- Four equal leaves, two level and two upright, cross on one axis. Together they are the pivot of a rocker that carries a wire-bonding tool, and must work without play, friction or grease.
- Measured from the axis along the leaf: the fixed seat begins 6 mm to one side and the rocker's seat 6 mm to the other. Each has a tapped M3 hole at 11 mm, and the rocker's seat ends at 16 mm. A 10 x 10 mm plate clamps the leaf on each seat.
- Room across the leaf: 11 mm.
- Swing: 0.5° down and 4.5° up from flat, up to 25 times a second.
- The pivot carries about 42 N: 29 N from the drive at its peak, 5 N from a spring, and 0.25 kg accelerated at 30 m/s².
- With the drive dead, a spring lifts the rocker. At 4.5° it has 0.13 N m, and all four leaves together must take less.
- Clean room; 1,600 a year.

Thickness decides this part, because the lifting spring has only 0.13 N m to bend all four leaves.

- **Thickness 0.3 mm, width 10 mm:** with 12 mm free between the seats, the four take 4 x 193,000 x (10 x 0.3³ / 12) x 0.0785 / 12 = 114 N mm, or 0.11 N m. At 0.4 mm it would be 0.27 N m and the rocker would stop about halfway up.
- **Bending stress:** 193,000 x 0.3 x 0.0785 / (2 x 12) = 190 MPa at 4.5°. That is low for hard-rolled 301, as it must be for a part that swings 25 times a second.
- **Direct load:** even if one leaf took all 42 N, the section at a hole would see 42 / (6.6 x 0.3) = 21 MPa.
- **Length 32 mm:** the leaf ends flush with the rocker's seat. Two 3.4 mm holes, 22 mm apart, lie under the clamping plates, away from the bending.

The leaf is laser-cut from hard strip, which needs no heat treatment afterwards. Tumbling takes off the burrs, where fatigue cracks would start.

The model, in OpenSCAD:

```openscad
// Pivot leaf.

$fn = 96;

eps = 0.01;

LEAF = [32, 10, 0.3];
LEAF_HOLE = 11;
LEAF_HOLE_D = 3.4;  // M3 clearance

linear_extrude(LEAF[2])
    difference() {
        square([LEAF[0], LEAF[1]], center = true);
        for (x = [-LEAF_HOLE, LEAF_HOLE])
            translate([x, 0])
                circle(d = LEAF_HOLE_D);
    }
```
